- Ties the two hip drives of a 20 kg walking robot together and carries its upper body on a turning waist drive.
- Datum: waist axis, at the top of the hip drives' holders (z = 0, x to the side, y to the back).
- Holders: one at each end, x from 39.5 to 58 mm, y ±30 mm, with M4 threads at x ±43.7 and ±53, y ±25.5 mm.
- Hip drives between them reach up to z = -5 mm.
- Waist flange: 45 mm across, face at z = 2.5 mm, with a 16 mm spigot 2 mm high, six M4 threads on a 32 mm circle (one on x), and a 4 mm dowel 17 mm in front of the axis, standing out 4 mm.
- The waist's case sweeps a 74 mm circle above z = 6.5 mm.
- Waist torque: 36 N m peak.
- Needed: 60 a year.

A flat part at 60 a year is milled from 6061 plate, in two set-ups.

The plate is 116 × 60 × 5.5 mm and lies on both holders, with eight M4 clearance holes. The flange's face is only 2.5 mm above the holders, so it sits in a 46 mm recess, 3 mm deep. That alone would leave 2.5 mm of metal, and the M4 countersinks from below take 2.2 of it.

So the underside steps down by 1.5 mm between the holders. The flange then has 4 mm under it, and 1.8 mm stays beneath each screw head. The step still clears the hip drives by 3.5 mm. With 0.05 mm of play at each end it also places the plate between the holders.

The dowel fills the 4 mm thickness. If it took all the torque, it would press with 36 / 0.017 = 2.1 kN on 4 × 4 mm, or 132 MPa, which 6061-T6 stands.

The model, in build123d:

```python
"""Pelvis top plate. Lies on the holders at z = 0, with a step between them."""

from dataclasses import dataclass
from math import cos, hypot, radians, sin, sqrt
from build123d import *

LEG_X = 104
LEAD_IN = 0.4  # chamfer at seats and spigots
TIGHT = 0.02  # the dowel's hole is this much over its size, so the plate slides on
CLEARANCE = {2: 2.4, 2.5: 2.9, 3: 3.4, 4: 4.5, 5: 5.5}
SUNK_HEAD = 2.24  # ISO 10642, times the thread's diameter
BALL_BEARINGS = {"MR84": (4, 8, 3), 686: (6, 13, 5), 688: (8, 16, 5), 6800: (10, 19, 5), 6802: (15, 24, 5)}
SUN_TEETH = 12
PLANET_TEETH = 24
BACKLASH = 0.04
LIP, BEARING_WIDTH, RETAINER = 1, 5, 2  # one behind the other, from the front face
GEARS_FRONT = LIP + BEARING_WIDTH + RETAINER
HUB_END = 0.2 - LIP - BEARING_WIDTH  # the hub ends inside the narrowest bearing, so the retaining ring always bears on the inner ring
END_PLAY = 0.2
COVER = 1.5
ROD_SEAT = 9
ROD_GUIDE = 1.5
ROD_MAGNET_GAP = 1.8
RING_PILOT = 0.5
WINDING_HEAD = 1.8
THRUST_DISC = 0.3
MOUNT_PLATE = 2
CUP_FLOOR = 1.2
BOARD = 1.2
TERMINAL_RING = 0.8
MOTOR_SOCKET = 2.4


@dataclass(frozen=True)
class Module:
    name: str
    train: str  # the size whose flange, first stage, shaft and board it has
    width: float
    length: float
    corner: float
    plain: float  # length at the front without flutes
    window: tuple  # shows the ring gear: width, length, and how far it lies from the front face
    holes: tuple  # case holes in one quarter
    case_screw: float
    cover_screw: tuple  # M2 of bearing cap and rear cover, in one quarter
    bearing: tuple  # crossed roller bearing: bore, outside
    flange: tuple  # diameter, stand-out, spigot
    bolts: tuple  # circle, thread
    tooth: float
    faces: tuple  # width of the planets: output stage, first stage
    carrier: float
    pin: tuple  # the planets' pins: size, tolerance, and how far under size that is
    pin_lengths: tuple  # output stage, first stage
    pin_seat: float  # how much of an output pin is in retaining ring and flange
    bush: tuple  # in the planets: outside, and the length in each stage
    ring: float
    o_ring: float  # bore
    ring_pin: tuple  # length, angle of the first
    room: float  # bore round the motor
    rotor_bearing: int | str
    hub: float
    stator: tuple  # diameter, stack, bore
    board: float
    torque: tuple  # rated, peak, N m
    rpm: int
    grams: tuple  # stator, magnets, bearing
    case: str = ""  # the name of a housing of its own

    @property
    def orbit(self):
        return self.tooth * (SUN_TEETH + PLANET_TEETH) / 2

    @property
    def thinning(self):
        """What comes off each tooth."""
        return self.tooth * BACKLASH / 2

    @property
    def pin_d(self):
        return self.pin[0] - self.pin[2]

    @property
    def span(self):
        return self.length + COVER

    @property
    def diagonal(self):
        """From the axis to the flat of a corner."""
        return (self.width - self.corner) / sqrt(2)

    @property
    def window_depth(self):
        """Just through the wall at its ends. Before the ring gear it leaves a floor, which keeps the grease in."""
        return round(self.width / 2 - sqrt(self.ring ** 2 - self.window[0] ** 2) / 2 + 0.1, 1)

    @property
    def socket_mouth(self):
        return self.board / 2 - 1.5

    @property
    def motor_socket(self):
        """From the axis to the row of the phase pins."""
        return self.board / 2 - 7.3

    @property
    def dowel(self):
        """The dowel in the flange: diameter, and distance from the axis."""
        return self.bolts[1], self.bearing[0] / 2 - 3

    @property
    def cup_bore(self):
        return BALL_BEARINGS[self.rotor_bearing][0] - 0.3

    # The stack inside, as the z of each piece's rear face
    @property
    def second_z(self):
        return -GEARS_FRONT - END_PLAY - self.faces[0]

    @property
    def carrier_z(self):
        return self.second_z - END_PLAY - self.carrier

    @property
    def first_z(self):
        return self.carrier_z - END_PLAY - self.faces[1]

    @property
    def ring_z(self):
        return self.first_z - END_PLAY

    @property
    def disc_z(self):
        return self.ring_z - THRUST_DISC

    @property
    def stator_z(self):
        return self.disc_z - MOUNT_PLATE - 0.4 - WINDING_HEAD - self.stator[1]

    @property
    def hub_z(self):
        return self.stator_z + CUP_FLOOR + ROD_GUIDE + 0.7

    @property
    def cup_z(self):
        return self.stator_z - RING_PILOT

    @property
    def board_z(self):
        return self.stator_z - WINDING_HEAD - TERMINAL_RING - END_PLAY - MOTOR_SOCKET - BOARD

    @property
    def rod_z(self):
        return self.board_z + BOARD + ROD_MAGNET_GAP

    @property
    def rod_length(self):
        return HUB_END + ROD_SEAT - self.rod_z


LARGE = Module(
    name="Large", train="Large", width=60, length=53, corner=8.5, plain=15.5, window=(21, 9, 6.5), holes=((23, 23),), case_screw=4, cover_screw=(26, 16.5),
    bearing=(40, 51), flange=(45, 4, 16), bolts=(32, 4), tooth=0.8, faces=(7, 4), carrier=4, pin=(6, "f7", 0.02), pin_lengths=(16, 8), pin_seat=9,
    bush=(8, 6, 4), ring=56, o_ring=52, ring_pin=(12, 135), room=56.4, rotor_bearing=686, hub=18, stator=(52, 12, 36), board=54, torque=(10, 36), rpm=60,
    grams=(104, 13, 30))


@dataclass(frozen=True)
class Fork:
    size: Module
    plate: float  # face plate and idler plate
    reach: float  # from the flange before to this axis
    collar: float  # the round part of the bracket's base
    base: float  # half width of the base
    base_screws: tuple
    screw: float  # length of the screws into the base; those into the module are 2 longer
    idler: int
    gap: float  # from the middle to a cheek
    head: float  # radius of a cheek's end

    @property
    def half(self):
        return self.size.span / 2


LEG_FORK = Fork(LARGE, plate=3, reach=45, collar=1.5, base=30, base_screws=(-38.5, 23.5), screw=10, idler=6802, gap=35, head=22.5)
HOLDER_WALL = 3
HOLDER_DEPTH = 18.5
HOLDER_SCREWS = [(depth, side * 25.5) for depth in (5, 14.3) for side in (1, -1)]
HIP_FLANGE_X = LEG_X - LEG_FORK.reach
PELVIS_HALF = HIP_FLANGE_X - LARGE.flange[1] + HOLDER_WALL
PELVIS_PLATE, PELVIS_STEP, WAIST_RECESS = 5.5, 1.5, 3
TOP = (Align.CENTER, Align.CENTER, Align.MAX)
Z = Vector(0, 0, 1)


def polar(radius, angle):
    return radius * cos(radians(angle)), radius * sin(radians(angle))


def mouth(at, out):
    """The place of a hole or screw in a face that looks along out."""
    return Plane(Vector(at), z_dir=Vector(out)).location


def on_face(z, points, out=1):
    return [mouth((x, y, z), out * Z) for x, y in points]


def outline(points, radius=0, mode=Mode.ADD):
    """A polygon in the open sketch; a third number in a point, or else radius, rounds that corner."""
    area = sum(a[0] * b[1] - a[1] * b[0] for a, b in zip(points, [*points[1:], points[0]]))
    face = Face(Wire.make_polygon([p[:2] for p in (points if area > 0 else points[::-1])]))
    for p in points:
        if r := (p[2] if len(p) > 2 else radius):
            face = face.fillet_2d(r, [min(face.vertices(), key=lambda v: hypot(v.X - p[0], v.Y - p[1]))])
    add(face, mode=mode)


def prism(plane, points, start, end, radius=0, mode=Mode.ADD):
    """Extrudes an outline on a plane from one offset to another."""
    with BuildSketch(plane.offset(start), mode=Mode.PRIVATE) as sketch:
        outline(points, radius)
    extrude(plane.offset(start) * sketch.sketch_local, end - start, dir=plane.z_dir, mode=mode)


def block(x, y, z, mode=Mode.ADD):
    with Locations((min(x), min(y), min(z))):
        Box(abs(x[1] - x[0]), abs(y[1] - y[0]), abs(z[1] - z[0]), align=Align.MIN, mode=mode)


def holes(places, diameter, depth):
    with Locations(*places):
        Cylinder(diameter / 2, depth, align=TOP, mode=Mode.SUBTRACT)


def countersinks(places, diameter, depth):
    with Locations(*places):
        Cone(diameter / 2 - depth, diameter / 2, depth, align=TOP, mode=Mode.SUBTRACT)


def sunk_holes(places, thread, depth):
    holes(places, CLEARANCE[thread], depth)
    countersinks(places, SUNK_HEAD * thread, (SUNK_HEAD * thread - CLEARANCE[thread]) / 2)


def seats(places, diameter, depth):
    """Bores that fit, with their lead-in."""
    holes(places, diameter, depth)
    countersinks(places, diameter + 2 * LEAD_IN, LEAD_IN)


def bolt_circle(size, turn=0, count=6):
    return [polar(size.bolts[0] / 2, turn + 360 * k / count) for k in range(count)]


def flange_dowel(size):
    return [(0, -size.dowel[1])]


def flange_seat(size, face, out, thickness):
    """The pilot bore, dowel hole and six countersunk holes with which a piece sits on an output flange; face is the side of the screw heads."""
    seats(on_face(face - out * thickness, [(0, 0)], -out), size.flange[2], thickness)
    holes(on_face(face, flange_dowel(size), out), size.dowel[0] + TIGHT, thickness)
    sunk_holes(on_face(face, bolt_circle(size), out), size.bolts[1], thickness)


def pelvis_screws():
    return [(side * (PELVIS_HALF - depth), y) for side in (1, -1) for depth, y in HOLDER_SCREWS]


top = True

half, inner = LARGE.width / 2, PELVIS_HALF - HOLDER_DEPTH
with BuildPart() as plate:
    block((-PELVIS_HALF, PELVIS_HALF), (-half, half), (0, PELVIS_PLATE))
    block((0.05 - inner, inner - 0.05), (-half, half), (-PELVIS_STEP, 0))
    holes(on_face(PELVIS_PLATE, pelvis_screws()), CLEARANCE[4], PELVIS_PLATE)
    if top:
        holes(on_face(PELVIS_PLATE, [(0, 0)]), LARGE.flange[0] + 1, WAIST_RECESS)
        flange_seat(LARGE, -PELVIS_STEP, -1, PELVIS_STEP + PELVIS_PLATE - WAIST_RECESS)
    else:
        prism(Plane.XY, [(-30, -18), (30, -18), (30, 18), (-30, 18)], -PELVIS_STEP, PELVIS_PLATE, 8, Mode.SUBTRACT)

result = plate.part
```
